Inside a wheelchair's hub motor, four leads of 2.7 mm lie side by side in a channel in the housing's floor, and the rotor spins just above them. A lead that lifts is cut through. Keep them down.

Datum: the motor's axis, and the face that the channel is sunk into.
- The channel is 12 wide and 2.7 deep and runs outwards along one radius.
- M3 threads in the face, 18.5 out along the channel and 9.2 to either side of its middle; button heads, 1.65 high. The product's machine screws go in with medium threadlocker.
- The rotor begins 3.6 above the face from radius 24 to its rim at 30.5, and 6.6 above it further in.
- The windings begin at radius 33; a bearing's seat ends at radius 10.
- Three of the leads carry up to 33 A at 24 V.
- Dry and closed in. 6,000 a year.

Height is the scarce thing: 3.6 mm to the rotor. A flat sheet of polycarbonate, 1 mm thick, leaves 2.6 mm. It also insulates the leads on the rotor's side.

The guard covers the channel from 13 to 31 mm out, past the rotor's rim at 30.5 and short of the windings at 33. It is 26 mm wide at the screws and tapers to 16 mm at its outer end, still wider than the 12 mm channel.

Both screws sit beside the channel, in 3.2 mm holes. Their heads lie within radius 24, where the rotor leaves 6.6 mm, so they clear it by about 4 mm.

Liquid threadlocker is wrong here: it makes polycarbonate crack where a screw head presses on it, and a cracked guard lets the leads up into the rotor. So the guard's two button screws are M3x6 with a dry nylon locking patch, and go in without the threadlocker that the product's other machine screws get. Through the 1 mm sheet they reach 5 mm into the housing.

The leads fill the channel's depth, so the sheet lies on them once the screws are home. A flat outline with two round holes is cut on a steel-rule die in one stroke.

The model, in CadQuery:

```python
"""Lead guard. Holds the leads down in their channel, 2.6 clear of the rotor."""

import cadquery as cq


def both_sides(half):
    """An outline from its half at y < 0, given toward +x."""
    return half + [(x, -y) for x, y in reversed(half)]


GUARD_HOLES = [(18.5, -9.2), (18.5, 9.2)]  # for M3x6 button screws with a dry nylon patch: liquid threadlocker cracks polycarbonate

LEAD_GUARD, GUARD_T, GUARD_HOLE = both_sides([(13, -13), (24, -13), (31, -8)]), 1, 3.2

guard = (
    cq.Workplane("XY")
    .polyline(LEAD_GUARD)
    .close()
    .extrude(GUARD_T)
    .edges("|Z and (not >X)")
    .fillet(3)
    .edges("|Z and >X")
    .fillet(2)
    .faces(">Z")
    .workplane(origin=(0, 0, 0))
    .pushPoints(GUARD_HOLES)
    .hole(GUARD_HOLE)
)

result = guard
```
